Both ends of a hollow bridge beam need a part that carries a sheet cover and the end of a pleated bellows, light loads in a dusty workshop; 300 a year. From the cover's centre, with x to the rear and z up, the cover is 427 × 257 mm inside and is screwed through its top at x = ±150 and its rear at z = ±90, the beam has M6 threads at x = -118 and -41, z = -98 and 58, and the bellows' frame spans x from -209 to 178 and z from -97 to 120. At one end a drive arm with its belt passes through at x from -30 to 27, z from -7 to 49, and so does a 20 mm motor connector at x = 85, z = -60.

A flat plate can locate the cover, back the bellows and let the drive through. It is laser-cut from 10 mm 6061-T6 and drilled; 10 mm gives its edges room for M4 threads, two in the top and two in the rear.

The plate measures 425.5 × 255.5 mm, which leaves 1.5 mm of play in the cover. It is set to bear at the top and rear, the screwed sides, so tightening the screws does not pull the sheet inward.

One opening of 186 × 170 mm passes drive arm, belt and connector. Its front edge is 2 mm ahead of the arm. A second one, 56 × 116 mm, lies over the beam's hollow. A 20 mm web stays between them.

Four 6.6 mm holes take the beam's screws. The plate is powder-coated black, and one pattern serves both ends.

The part in build123d (millimetres):

```python
"""Beam end plate. Its x lies along the machine's y, from the front."""

from build123d import *

SHEET = 1.5  # all covers; the inner bend radius is one thickness
PLATE = 10  # bulkheads and beam end plates
SLIP = 1.5  # play in all where a cover slips over its plate; the plate bears on the sides that are screwed
BEAM_FRONT = 70
BEAM_BACK = 170
BEAM_LOW = 1372
BEAM_H = 180
BEAM_Y = (BEAM_FRONT + BEAM_BACK) / 2
BEAM_PORTS = [(y, z) for y in (82, 159) for z in (BEAM_LOW + 13, BEAM_LOW + BEAM_H - 11)]
END_W = 430
END_H = 260
END_Y = 200
END_Z = 1483
END_SCREW_Y, END_SCREW_Z = (-150, 150), (-90, 90)  # from above and from behind
THREADS = {3: (0.5, 3.4, 6.5), 4: (0.7, 4.5, 8), 5: (0.8, 5.5, 10), 6: (1, 6.6, 11), 8: (1.25, 9, 15), 10: (1.5, 11, 18), 16: (2, 17.5, 26), 20: (2.5, 22, 33)}
FACES = {"+z": (0, 0, 0), "-z": (180, 0, 0), "+x": (0, 90, 0), "-x": (0, -90, 0), "+y": (-90, 0, 0), "-y": (90, 0, 0)}
DOWN = (Align.CENTER, Align.CENTER, Align.MAX)
CUT = Mode.SUBTRACT


def both(size, middle=0):
    return (middle - size, middle + size)


def grid(first, second):
    return [(a, b) for a in first for b in second]


def less(spots, origin):
    """Spots, measured from another origin."""
    return [tuple(a - b for a, b in zip(spot, origin)) for spot in spots]


def on(face, level, spots):
    """Seats on a flat face, each with its z pointing out of the material; spots give the other two coordinates in the order x, y, z."""
    k = "xyz".index(face[1])
    return [Location((*spot[:k], level, *spot[k:]), FACES[face]) for spot in spots]


def drill(seats, d, depth):
    with Locations(*seats):
        Cylinder(d / 2, depth, align=DOWN, mode=CUT)


def clear(seats, thread, depth, sink=0):
    drill(seats, THREADS[thread][1], depth)
    if sink:
        drill(seats, THREADS[thread][2], sink)


def tap(seats, thread, depth, blind=False):
    drill(seats, thread, depth)
    if blind:
        drill(seats, round(thread - THREADS[thread][0] + 0.01, 1), depth + 3 * THREADS[thread][0])


def window(seats, width, height, radius, depth):
    """A rounded opening, width along each seat's x; with a radius of half its height it is a slot."""
    with BuildSketch(mode=Mode.PRIVATE) as shape:
        if 2 * radius < min(width, height):
            RectangleRounded(width, height, radius)
        else:
            SlotOverall(max(width, height), min(width, height), rotation=0 if width > height else 90)
    for seat in seats:
        extrude(seat * shape.sketch, amount=-depth, mode=CUT)


def prism(shape, axis, span, mode=Mode.ADD):
    """A sketch in the other two coordinates, in the order x, y, z, drawn along the axis."""
    plane = {"x": Plane.YZ.offset(span[0]), "y": Plane.XZ.offset(-span[0]), "z": Plane.XY.offset(span[0])}[axis]
    extrude(plane * shape, amount=span[1] - span[0], dir=[float(axis == a) for a in "xyz"], mode=mode)


def bulkhead(width, height, bears):
    """The plate that a cover of this size slips over, upright about y = 0; bears: the sides in x and z on which it touches the cover."""
    with BuildSketch(mode=Mode.PRIVATE) as shape:
        with Locations(tuple(side * SLIP / 2 for side in bears)):
            RectangleRounded(width - 2 * SHEET - SLIP, height - 2 * SHEET - SLIP, 2)
    prism(shape.sketch, "y", both(PLATE / 2))


face = lambda spots: on("+y", PLATE / 2, less(spots, (END_Y, END_Z)))
with BuildPart() as plate:
    bulkhead(END_W, END_H, (1, 1))
    window(face([(BEAM_BACK + 91, END_Z - 6)]), 186, 170, 8, PLATE)  # drive plate, belt and motor cable
    window(face([(BEAM_Y, BEAM_LOW + BEAM_H / 2)]), 56, 116, 8, PLATE)
    clear(face(BEAM_PORTS), 6, PLATE)
    tap(on("+z", END_H / 2 - SHEET, grid(END_SCREW_Y, [0])) + on("+x", END_W / 2 - SHEET, grid([0], END_SCREW_Z)), 4, 10, blind=True)

result = plate.part
```
